- Holds the motor of a robot joint and locates its rotor's rear bearing.
- Datum: z = 0 on the arm link's mounting face, + towards the output.
- Link: bore 70 mm, with twelve M3 threads on a 79 mm circle.
- Gear shield: a flange of 86 mm whose underside lies at z = 2.5, and a pilot of 63.96 mm reaching down to z = -5.5.
- Stator: 60 mm across, core from z = -14 to -30; winding heads, 38 to 57.6 mm across, reach 4 mm further.
- Rear bearing: 15 x 24 x 5, from z = -31 to -36, bonded; thrust 100 N.
- Brake: its face at z = -38.5, held by three M2.5 screws on a 45 mm circle at 90°, 210° and 330°.
- The rotor's shaft runs out through the rear to the brake, whose hub has a collar of 17.5 mm that reaches in to z = -37.5.
- Three 2.2 mm motor leads leave to the rear at radius 19 mm, at 258°, 270° and 282°.
- Joint torque to 100 N m passes through the screwed stack. The motor must shed heat.
- 160 a year.

Stator and bearing must share one axis, so both seats are turned from the same side. 6061-T6 machines well and leads the motor's heat into the link.

The 69.94 mm body centres in the link. Its 86 mm flange, 2.5 mm thick, is clamped between link and shield by twelve screws in 3.4 mm holes. At 100 N m each screw position passes 100 / 0.0395 / 12 = 211 N.

The stator slides into a 60.04 mm bore down to a narrow ledge at z = -30. A 64 mm mouth above it centres the shield. The bearing seat is 24.02 mm, a slip fit for adhesive, with a lip behind it for thrust towards the brake. When the motor drives the joint, the gear pulls the rotor towards the output, away from the lip, and the adhesive alone holds it: 100 N / (π x 24 x 5 mm²) = 0.27 N/mm², little for a retaining compound.

The rear winding head would hit a flat floor, so a milled trough surrounds the bearing's boss. This lets bearing and winding overlap and shortens the joint. The floor under the trough is 4 mm, enough for the brake's M2.5 threads. Three 2.6 mm holes pass the leads.

The part in CadQuery (millimetres):

```python
"""Large motor housing."""

import math
import cadquery as cq


class Size:
    def __init__(self, d, gear, stator, stator_length, stack, count):
        self.d = d
        self.gear = gear
        self.stator = stator
        self.stator_length = stator_length
        self.stack = stack
        self.count = count


LARGE = Size(d=92, gear=70, stator=60, stator_length=24, stack=16, count=12)
PLAY = 0.06
FLANGE = 2.5
DISH_FLOOR = -3.5
DISH_WALL = 2
STACK_FRONT, ROTOR_PAST, REAR_WALL = -14, 0.5, 4
BEARING_D = 24
BEARING_WIDTH = 5
BEARING_BOSS_D = 27.5
BEARING_SLIP = 0.02
SEAL_D = 21
PILLAR_CIRCLE = 45
PILLAR_ANGLES = (90, 210, 330)
LEAD_RADIUS = 19
LEAD_ANGLES = (258, 270, 282)
LEAD_HOLE = 2.6
CLEAR = {3: 3.4}


def ring(circle, angles):
    return [(circle / 2 * math.cos(math.radians(a)), circle / 2 * math.sin(math.radians(a))) for a in angles]


def chamfered(points):
    """An outline whose corners with a third number are chamfered by that much."""
    out = []
    for before, p, after in zip([points[-1], *points], points, [*points[1:], points[0]]):
        for q in (before, after) if len(p) > 2 else ():
            far = math.hypot(q[0] - p[0], q[1] - p[1])
            out.append((p[0] + (q[0] - p[0]) * p[2] / far, p[1] + (q[1] - p[1]) * p[2] / far))
        out += [] if len(p) > 2 else [p]
    return out


def turn(points):
    """Revolves an outline of (radius, z) about z."""
    return cq.Workplane("XZ").polyline(chamfered(points)).close().revolve(360, (0, 0, 0), (0, 1, 0))


def sleeve(bore, d, z0, z1):
    return [(bore / 2, z0), (d / 2, z0), (d / 2, z1), (bore / 2, z1)]


BEARING_SEAT = (BEARING_D + BEARING_SLIP) / 2


def flange_r(s):
    return s.d / 2 - 3


def gear_screws(s):
    return ring(s.d - 13, [(k + 0.5) * 360 / s.count for k in range(s.count)])


def race_r(s):
    """The inside radius of the gear shield's pilot."""
    return s.gear / 2 - 5


def stack_ends(s):
    return STACK_FRONT - s.stack, STACK_FRONT


def winding_head(s):
    return (s.stator_length - s.stack) / 2


def motor_floor(s):
    return stack_ends(s)[0] - winding_head(s) - 0.5


def rear_bearing(s):
    """The front face of the rear bearing."""
    return stack_ends(s)[0] - ROTOR_PAST - 0.5


def housing_rear(s):
    return motor_floor(s) - REAR_WALL


def motor_room_r(s):
    return s.stator / 2 - 0.6


def housing_profile(s):
    """As turned: the trough for the winding head is milled."""
    outer, mouth, seat = (s.gear - PLAY) / 2, race_r(s) + DISH_WALL, s.stator / 2 + 0.02
    step, floor, rear = stack_ends(s)[0], rear_bearing(s), housing_rear(s)
    dish = DISH_FLOOR - DISH_WALL - 0.5
    return [
        (SEAL_D / 2, rear),
        (outer, rear, 0.8),
        (outer, 0),
        (flange_r(s), 0),
        (flange_r(s), FLANGE, 0.3),
        (mouth, FLANGE, 0.5),
        (mouth, dish),
        (seat, dish, 0.5),
        (seat, step),
        (motor_room_r(s), step),
        (motor_room_r(s), floor),
        (BEARING_SEAT, floor, 0.4),
        (BEARING_SEAT, floor - BEARING_WIDTH),
        (SEAL_D / 2, floor - BEARING_WIDTH),
    ]


s = LARGE

housing = turn(housing_profile(s))
housing = housing.cut(turn(sleeve(BEARING_BOSS_D, 2 * motor_room_r(s), motor_floor(s), rear_bearing(s))))

# Drilled and tapped holes; threads stand at their major diameter.
rear = cq.Workplane("XY", origin=(0, 0, housing_rear(s)))
gear_holes = cq.Workplane("XY").pushPoints(gear_screws(s)).circle(CLEAR[3] / 2).extrude(FLANGE)
pillar_holes = rear.pushPoints(ring(PILLAR_CIRCLE, PILLAR_ANGLES)).circle(2.5 / 2).extrude(5.2)
lead_holes = rear.pushPoints(ring(2 * LEAD_RADIUS, LEAD_ANGLES)).circle(LEAD_HOLE / 2).extrude(REAR_WALL)

result = housing.cut(gear_holes).cut(pillar_holes).cut(lead_holes)
```
